Design the short shaft that joins a drive wheel of a floor-cleaning robot to its gearbox. Each robot has two, so 400,000 a year.

Take the gearbox's inner face as zero, with outward positive. The shaft turns in a sintered bronze bush, 5 H7 bore, from −8.4 to 1.6. A plastic wheel hub sits on the inboard end from −8.6, and its closed dish begins at −16.1. A nylon gear sits on the outboard end from 1.75, and the gearbox cover's inside is at 10.4. Both bores will be moulded to suit your shaft. The gear is fitted first, then the shaft goes through the bush, then the hub goes on.

The tyre's middle is at −9.3. One wheel may take 35 N there, plus 10 N sideways at the 35 mm tyre radius. Stall torque is 0.6 N m. Wet floors are possible.

Damp and a bronze bush call for stainless steel, and 400,000 a year suit cold heading, with only the journal ground afterwards.

The order of assembly sets the steps. The hub's end must pass through the 5 mm bush with its knurl, so it is 4.6 mm. The journal is 4.97 mm, a running fit, from −8.6 to 1.9, slightly longer than the bush at both ends. The gear's end never passes through, so it can be 5.1 mm. The shaft runs from −16 to 10, and 0.4 mm chamfers lead it into both parts.

Plain ends could slip at 0.6 N m once the plastic bores relax. So each end has a rolled straight knurl of 0.5 mm pitch, from −15.5 to −9.4 under the hub and from 2.4 to 9.5 under the gear. Rolling raises the diameter by about 0.25 mm, so the hub's end grows to 4.85 mm and still passes through the bush. The gear's end grows to 5.35 mm.

The bores should be moulded to 4.54 mm in the hub and 5.02 mm in the gear, so that the ridges bite about 0.15 mm deep. At stall the hub's 29 ridges then press on the plastic with 600/(29 × 0.15 × 6.1 × 2.35) = 10 MPa, which a rigid plastic bears. The gear's knurl is longer and has 32 ridges, so it presses less.

The weakest section is the hub's end where its knurl begins, beside the bush: the knurl's roots are only about 4.35 mm across. The two wheel loads bend it with at most 10 × 35 + 35 × 0.7 = 375 N mm, which is 46 MPa. Stall torque adds 600/16.2 = 37 MPa in shear. Both are small for this steel, so the bush and the plastic bores decide the diameters, not strength.

The model, in CadQuery:

```python
"""Wheel axle, with a rolled knurl on each of its two ends."""

import math

import cadquery as cq

AXLE_D = 5
AXLE_W = (-16, 10)
JOURNAL, JOURNAL_W = AXLE_D - 0.03, (-8.6, 1.9)  # ground to e7, for a sintered bush of 5 H7
HUB_D = 4.6
GEAR_D = 5.1
KNURLS = [(HUB_D, 29, -15.5, -9.4), (GEAR_D, 32, 2.4, 9.5)]  # under the hub and under the gear: diameter before rolling, ridges at 0.5 pitch, and where it starts and ends
KNURL_RISE = 0.25  # on the diameter; the grooves sink as far as the ridges rise


def axle_profile(journal=JOURNAL):
    (first, last), (shoulder, seat_from), hub, wheel = AXLE_W, JOURNAL_W, HUB_D / 2, GEAR_D / 2
    return [(0, first), (hub - 0.4, first), (hub, first + 0.4), (hub, shoulder), (journal / 2, shoulder), (journal / 2, seat_from), (wheel, seat_from), (wheel, last - 0.4), (wheel - 0.4, last), (0, last)]


def knurl(shaft, d, ridges, z0, z1):
    """Replaces this length of the shaft by one with straight ridges."""
    radii = ((d + KNURL_RISE) / 2, (d - KNURL_RISE) / 2)
    points = [
        (radii[k % 2] * math.cos(math.pi * k / ridges), radii[k % 2] * math.sin(math.pi * k / ridges))
        for k in range(2 * ridges)
    ]
    plane = cq.Workplane("XY", origin=(0, 0, z0))
    blank = plane.circle(d).extrude(z1 - z0)
    ridged = plane.polyline(points).close().extrude(z1 - z0)
    return shaft.cut(blank).union(ridged)


result = cq.Workplane("XZ").polyline(axle_profile()).close().revolve(360, (0, 0, 0), (0, 1, 0))
for place in KNURLS:
    result = knurl(result, *place)
```
